A flat belt 230 mm wide runs on this shell of an idler roller at up to 1.8 m/s and presses on it with up to 286 N. At each end a plastic bearing housing is pressed in: its skirt is 16 mm long and 60.5 mm across, with crush ribs to 61.0 mm that suit a bore of 60.3 ±0.15 mm, and its rim, 63.2 mm across, must not stand proud of the belt's surface. The rims' seating faces lie 131.75 mm either side of the roller's middle, the shell may weigh 0.75 kg, and 3,000 a year work indoors in dry dust.

Stock welded steel tube of 63.5 × 1.6 mm fits both neighbours. Its 60.3 mm bore suits the crush ribs as bought, and its outside stands 0.15 mm above the housings' rims, so the belt never touches plastic.

The thin wall is enough. Taken as a beam under 286 N spread along it, the tube sees about 2 MPa. It weighs π × 61.9 × 1.6 × 263.5 × 7.85e-6 = 0.64 kg, inside the limit.

The tube is sawn, and both ends are faced to 263.5 mm so that the rims seat squarely. A 0.4 mm chamfer inside leads the skirts in without shaving their ribs, and a 0.3 mm chamfer outside takes off the edge beside the belt. Zinc plating protects it from rust. The bore is left unmachined, apart from removing the weld flash.

CAD program (OpenSCAD, mm):

```openscad
// Tube.

$fn = 192;

INCH = 25.4;
// chamfers on turned edges and at the mouths of holes
BREAK = 0.3;
LEAD = 0.4;
TUBE_D = 2.5 * INCH;
TUBE_L = 263.5;
TUBE_WALL = 1.6;
TUBE_BORE = TUBE_D - 2 * TUBE_WALL;

outer = TUBE_D / 2;
inner = TUBE_BORE / 2;
end = TUBE_L / 2;

module tube() {
    rotate_extrude()
        polygon([
            [inner, -end + LEAD],
            [inner + LEAD, -end],
            [outer - BREAK, -end],
            [outer, -end + BREAK],
            [outer, end - BREAK],
            [outer - BREAK, end],
            [inner + LEAD, end],
            [inner, end - LEAD]
        ]);
}

tube();
```
